The front end of each side panel needs something to screw to. The drive unit slides in sideways through that very spot, so this support goes in afterwards, from above, and has to come out again for service.

Measure from the panel's inner face and from the top of the floor plate. M4 screws sit 39 and 89 mm up in the panel and 138 mm up in the band above it, all in one vertical line. The floor has two M5 threads, 10 mm to each side of that line and 22 mm in from the panel. A ledge passes 150 mm up. A round opening in the floor for a caster begins 43 mm in from the panel.

When somebody pushes on the panel, 200 N arrive inward at the middle screw. Dry indoor use. We need 400 a year.

It has to be removable and to join a floor to an upright panel, so I fold one strip into an angle: S235, 5 mm thick and 40 wide, laser-cut, bent once, tapped and zinc-plated.

The upright is 148 high, which leaves 2 mm under the ledge. Its three M4 threads have seven turns in 5 mm, so no nuts are needed behind the panel. The foot reaches 35 in, 8 mm short of the caster's opening, and has two 5.5 holes for the floor's screws.

The push acts 89 mm above the floor: 200 × 89 = 17.8 N m. Across the foot's two holes 29 × 5 remain, which gives about 150 MPa. S235 takes that. The inside bend radius equals the thickness.

The model, in build123d:

```python
"""Front stanchion. An angle that is screwed to the floor once the drive unit is in; its outer face lies on y = 0."""

from build123d import *

SKIRT_Z, LEDGE_Z = 32, 190
SKIN = 2
FRONT_SCREWS = [(-326, 77), (-326, 127), (-326, 176)]
FLOOR_T = 6
FLOOR_Z = SKIRT_Z + FLOOR_T
LOW_Z = LEDGE_Z - SKIN
FRONT_STANCHION = (FRONT_SCREWS[0][0], 40, LOW_Z - 2, 5)
STANCHION_FOOT, STANCHION_SCREWS = 35, [(-10, 22), (10, 22)]
CLEAR = {2.5: 2.9, 3: 3.4, 4: 4.5, 5: 5.5, 6: 6.6, 8: 9, 10: 11}
UP = (Align.CENTER, Align.CENTER, Align.MIN)


def drill(points, d, z0, z1):
    """Cuts holes along z out of the part that is being built."""
    with Locations(*[(x, y, z0) for x, y in points]):
        Cylinder(d / 2, z1 - z0, align=UP, mode=Mode.SUBTRACT)


def drill_along(points, way, d, depth):
    """Cuts holes from these points along way."""
    with Locations(*[Plane(point, z_dir=way) for point in points]):
        Cylinder(d / 2, depth, align=UP, mode=Mode.SUBTRACT)


STANCHION_TAPS = [(0, 0, z - FLOOR_Z) for _, z in FRONT_SCREWS]

_, width, top, t = FRONT_STANCHION
with BuildPart() as angle:
    with BuildSketch(Plane.YZ):
        with BuildLine():
            FilletPolyline((t / 2, top - FLOOR_Z), (t / 2, t / 2), (STANCHION_FOOT, t / 2), radius=1.5 * t)
        trace(line_width=t)
    extrude(amount=width / 2, both=True)
    drill(STANCHION_SCREWS, CLEAR[5], 0, t)
    drill_along(STANCHION_TAPS, (0, 1, 0), 4, t)

result = angle.part
```
